The part carries one phase's winding in a small stepper: 210 turns of 0.25 mm enamelled copper, laid at 0.27 mm pitch, and its two terminal pins. Datum: motor axis, z = 0 on the seam between the phases, terminals toward −Y.

It stands on a steel yoke at z = 0.8, under a cup floor at z = 7.2, and must not rattle whatever the stack's tolerance. Steel teeth inside reach 10.12 mm radius, with bends of 0.65 mm radius at both ends. The yoke has pits 1.6 mm across and 0.4 deep at (10, 10) and (−10, −10), and a cut-out 6 wide from y = −13.5 outward. An insulating clip of 30.0 mm free bore springs over the outside.

The pins are 0.6 mm brass, 4 long with a 0.9 mm head, at x = ±1.5, z = 0.8. Their tips are at y = −19.8, and a circuit board's back lies at y = −18.2. Soldering heats them. The winding may reach 120 °C. 1,000,000 a year.

Heat from soldering and the winding, with walls under 1 mm, points to PBT-GF30, injection-moulded round the pins.

The bore is 20.6 mm, 0.18 mm clear of the teeth, with 0.45 mm chamfers over their bends. On a 22.3 mm barrel, 15 turns take 4.3 mm of height and 14 layers end at 29.9 mm, inside flanges of 30.4 mm. Those are 0.4 over the clip's free bore, so it grips.

The spool is 6.1 mm high in 6.4 mm of room. Three pointed pips, 0.5 mm high, fill the 0.3 mm left and are crushed by the rest, which takes up the tolerance. Two cones in the yoke's pits stop it turning.

The terminal block is 5.4 mm wide and passes down through the cut-out to the seam. Its top is level with the flange's inner face, so the wire passes over it during winding. A groove 1 mm wide takes the winding's start out under the turns. Its floor is at z = 1.3, and it is cut up to z = 1.8 because the flange's drafted face rises to 1.67 at the barrel. Cut only to the block's top, at 1.6, it would keep a skin up to 0.07 mm thick, which would close its inner 2.5 mm to the wire. The pins' heads anchor them 1.6 mm deep.

CAD program (CadQuery, mm):

```python
"""Bobbin. z = 0 is the seam between the phases; the spool stands on its yoke. Its pips are drawn as moulded, into the floor that crushes them."""

import math
import cadquery as cq

SHEET = 0.8                     # cups, yokes and both plates
LEAD_IN = 0.3                   # chamfers where pieces enter each other
CUP_H = 8
YOKE_CUT_Y = -13.5
YOKE_PEG_AT = 10                # x and y of the pegs and their holes
WALL = 0.8
BOBBIN_BORE = 20.6
BOBBIN_CHAMFER = 0.45           # clears the teeth's bends
BOBBIN_D = 30.4
BOBBIN_H = 6.1
BARREL_D = 22.3
PIP_D, PIP_AT = 1, 12.2         # three pips near the barrel, which the cup's floor crushes: they take up the stack's tolerance
PIP_POINT, PIP_CRUSH = 0.1, 0.2     # their tips, and how much higher they stand than their room
PIP_H = CUP_H - 2 * SHEET - BOBBIN_H + PIP_CRUSH
DOWEL_D, DOWEL_TIP, DOWEL_H = 1.5, 1.1, 0.3     # cones that clock the bobbin in the pits behind the yoke's pegs
GROOVE_W, GROOVE_Z = 1, 1.3     # the start of the winding lies in it, under the turns; width and floor
GROOVE_TOP = 1.8                # the cut ends above the flange's drafted face, so that no skin roofs it
GROOVE_Y = -BARREL_D / 2 - 0.3  # its inner end
BLOCK_W, BLOCK_H = 5.4, SHEET + WALL    # terminal block, flush with the flange's inner face and so clear of the wire's path
BLOCK_FACE, BLOCK_HEEL = -17.4, YOKE_CUT_Y - 0.3
PIN_D, PIN_L, PIN_POINT = 0.6, 4, 0.1
PIN_X, PIN_Z = 1.5, BLOCK_H / 2
PIN_DEPTH = 1.6                 # length in the block
PIN_HEAD_D, PIN_HEAD_H = 0.9, 0.3   # anchors it there
PINS = [cq.Location((x, BLOCK_FACE + PIN_DEPTH, PIN_Z), (90, 0, 0)) for x in (-PIN_X, PIN_X)]
DRAFT = 0.5


def lean(height, angle=DRAFT):
    """What a drafted wall gains over a height."""
    return height * math.tan(math.radians(angle))


def yoke_pegs():
    return [(YOKE_PEG_AT, YOKE_PEG_AT), (-YOKE_PEG_AT, -YOKE_PEG_AT)]


def start_groove():
    """The way of the winding's start, from the barrel out through the terminal block; it widens outward."""
    length, height = GROOVE_Y - BLOCK_FACE, GROOVE_TOP - GROOVE_Z
    return (
        cq.Workplane("XZ", origin=(0, GROOVE_Y, GROOVE_Z + height / 2))
        .rect(GROOVE_W, height)
        .workplane(offset=length)
        .rect(GROOVE_W + 2 * lean(length), height + 2 * lean(length))
        .loft()
    )


def make_terminal_pin():
    return (
        cq.Workplane()
        .circle(PIN_D / 2).extrude(PIN_L)
        .faces(">Z").edges().chamfer(PIN_POINT)
        .union(cq.Workplane().circle(PIN_HEAD_D / 2).extrude(PIN_HEAD_H))
    )


low, high = SHEET, SHEET + BOBBIN_H
bore, barrel, rim = BOBBIN_BORE / 2, BARREL_D / 2, BOBBIN_D / 2
root = WALL + lean(rim - barrel, 1)
pin, groove = make_terminal_pin(), start_groove()

profile = [(bore + lean(BOBBIN_H), low), (rim, low), (rim, low + WALL), (barrel, low + root),
           (barrel, high - root), (rim, high - WALL), (rim, high), (bore, high)]
section = (
    cq.Sketch()
    .polygon(profile + profile[:1])
    .vertices(cq.selectors.BoxSelector((bore - 0.5, 0, -1), (bore + 0.5, high + 1, 1)))
    .chamfer(BOBBIN_CHAMFER)
    .reset()
    .vertices(cq.selectors.BoxSelector((barrel - 0.01, 0, -1), (barrel + 0.01, high + 1, 1)))
    .fillet(WALL / 4)
    .reset()
)
bobbin = cq.Workplane("XZ").placeSketch(section).revolve(360, (0, 0, 0), (0, 1, 0))

# The terminal block reaches down into the yoke's cut-out and meets the other bobbin's on the seam.
block = (
    cq.Workplane(origin=(0, BLOCK_FACE, 0))
    .box(BLOCK_W, BLOCK_HEEL - BLOCK_FACE, BLOCK_H, centered=(True, False, False))
    .edges("|Y and <Z").chamfer(LEAD_IN)
)
bobbin = bobbin.union(block).cut(groove)
for place in PINS:
    bobbin = bobbin.cut(cq.Workplane(obj=pin.val().moved(place)))

dowel = cq.Solid.makeCone(DOWEL_TIP / 2, DOWEL_D / 2, DOWEL_H)
dowels = (
    cq.Workplane(origin=(0, 0, low - DOWEL_H))
    .pushPoints(yoke_pegs())
    .eachpoint(lambda loc: dowel.moved(loc), True)
)
pip = cq.Solid.makeCone(PIP_D / 2, PIP_POINT / 2, PIP_H)
pips = (
    cq.Workplane(origin=(0, 0, high))
    .polarArray(PIP_AT, 90, 360, 3)
    .eachpoint(lambda loc: pip.moved(loc), True)
)

result = bobbin.union(dowels).union(pips)
```
